The coupling joins a prosthetic wrist's rotation servo to the frame that carries the hand. The servo must feel torque only. Datum: the frame's flat back, z = 0, with z toward the servo.
- Frame: 8 mm centring hole, 3 mm deep, and four M2.5 screws at (±5, ±9) mm.
- Bearing: inner ring 10 mm bore and 12.9 mm outside, from z = 8.5 to 15.5. It is held from behind by a 5 mm spacer ring and a 1 mm E-clip for an 8 mm groove.
- Servo: 25-tooth spline, 5.9 mm across and 3.5 mm long, on a boss whose face is at z = 27.
- Fixed screw heads stand at z = 5.35, about 12 mm from the axis.
- Torque 2 N m peak; bending at the bearing about 1.1 N m.
- Ten a year, used indoors.

Everything here is concentric, so I turn the part from 6061-T6 bar, then tap the flange and broach the spline.

A 7.95 mm pilot centres the coupling in the frame. The 30 mm flange is 5 mm thick: full thread for the M2.5 screws, and still 0.35 mm clear of the fixed heads. A 12.4 mm shoulder meets only the bearing's inner ring. The 10 mm journal carries the bending at 1,100 / 98 = 11 MPa.

The female spline has 0.04 mm of radial play and no screw, so the servo's shaft floats in it. It is 3.6 mm deep and starts 0.3 mm from the boss, so the spline does not bottom. At 2 N m its teeth bear about 35 MPa. The pilot hole runs 1.4 mm deeper than the teeth, as room for the broach's chips. The clip groove lies beyond the full bore of that hole, which keeps metal under it.

The model, in CadQuery:

```python
"""Coupling."""

from math import cos, radians, sin
import cadquery as cq

DRILL_POINT = 0.3

# the wrist servo's output
SERVO_BOSS = 8
SPLINE_D, SPLINE_TEETH = 5.9, 25
SPLINE_DEPTH, SPLINE_PLAY = 0.3, 0.04
BLOCK_X = -73.5
ROTATION_SERVO_X = -47
MAIN_BEARING = (10, 19, 7, 12.9)  # 3800, two rows in angular contact: bore, outside, width, inner ring
SPACER_D = 12.4
SPACER_T = 5
CLIP_GROOVE = 8
CLIP_T = 1
COUPLING_D, COUPLING_T, COUPLING_SCREW, PILOT_D, PILOT_L = 30, 5, (9, 5), 8, 1.5
TAP_D = 2.5
FLEXION_X = -94.5
FRAME_BACK = 12.5


def turned(profile):
    """A round piece from its (diameter, z) profile, from the low end up."""
    corners = [(0, profile[0][1])] + [(d / 2, z) for d, z in profile] + [(0, profile[-1][1])]
    return cq.Workplane("XZ").polyline(corners).close().revolve(360, (0, 0), (0, 1))


def polar(r, angle):
    return r * cos(radians(angle)), r * sin(radians(angle))


def spline(play=0.0):
    steps = 2 * SPLINE_TEETH
    return [polar(SPLINE_D / 2 + play - SPLINE_DEPTH * (k % 2), 360 * k / steps) for k in range(steps)]


COUPLING_X = FLEXION_X + FRAME_BACK
JOURNAL_Z = BLOCK_X - COUPLING_X
CLIP_Z = JOURNAL_Z + MAIN_BEARING[2] + SPACER_T
COUPLING_L = ROTATION_SERVO_X - SERVO_BOSS - 0.3 - COUPLING_X
SOCKET_DEPTH, SOCKET_DRILL = 3.6, 5
SOCKET_PILOT_D = SPLINE_D - 2 * SPLINE_DEPTH
COUPLING_PROFILE = [
    (PILOT_D - 0.65, -PILOT_L),
    (PILOT_D - 0.05, -PILOT_L + 0.3),
    (PILOT_D - 0.05, 0),
    (COUPLING_D - 0.6, 0),
    (COUPLING_D, 0.3),
    (COUPLING_D, COUPLING_T - 0.3),
    (COUPLING_D - 0.6, COUPLING_T),
    (SPACER_D, COUPLING_T),
    (SPACER_D, JOURNAL_Z),
    (MAIN_BEARING[0], JOURNAL_Z),
    (MAIN_BEARING[0], COUPLING_L - 0.5),
    (MAIN_BEARING[0] - 1, COUPLING_L),
]

clip_groove = (
    cq.Workplane("XY", origin=(0, 0, CLIP_Z))
    .circle(COUPLING_D / 2)
    .circle(CLIP_GROOVE / 2)
    .extrude(CLIP_T + 0.05)
)
coupling_taps = (
    cq.Workplane("XY")
    .rarray(2 * COUPLING_SCREW[1], 2 * COUPLING_SCREW[0], 2, 2)
    .circle(TAP_D / 2)
    .extrude(COUPLING_T)
)
socket_pilot = turned([
    (0, COUPLING_L - SOCKET_DRILL - DRILL_POINT * SOCKET_PILOT_D),
    (SOCKET_PILOT_D, COUPLING_L - SOCKET_DRILL),
    (SOCKET_PILOT_D, COUPLING_L),
][0:0] or [
    (SOCKET_PILOT_D, COUPLING_L - SOCKET_DRILL),
    (SOCKET_PILOT_D, COUPLING_L),
]).union(
    cq.Workplane("XZ")
    .moveTo(0, COUPLING_L - SOCKET_DRILL - DRILL_POINT * SOCKET_PILOT_D)
    .lineTo(SOCKET_PILOT_D / 2, COUPLING_L - SOCKET_DRILL)
    .lineTo(0, COUPLING_L - SOCKET_DRILL)
    .close()
    .revolve(360, (0, 0), (0, 1))
)
socket = (
    cq.Workplane("XY", origin=(0, 0, COUPLING_L))
    .polyline(spline(SPLINE_PLAY))
    .close()
    .extrude(-SOCKET_DEPTH)
)  # 25-tooth servo spline

result = (
    turned(COUPLING_PROFILE)
    .cut(clip_groove)
    .cut(coupling_taps)
    .cut(socket_pilot)
    .cut(socket)
)
```
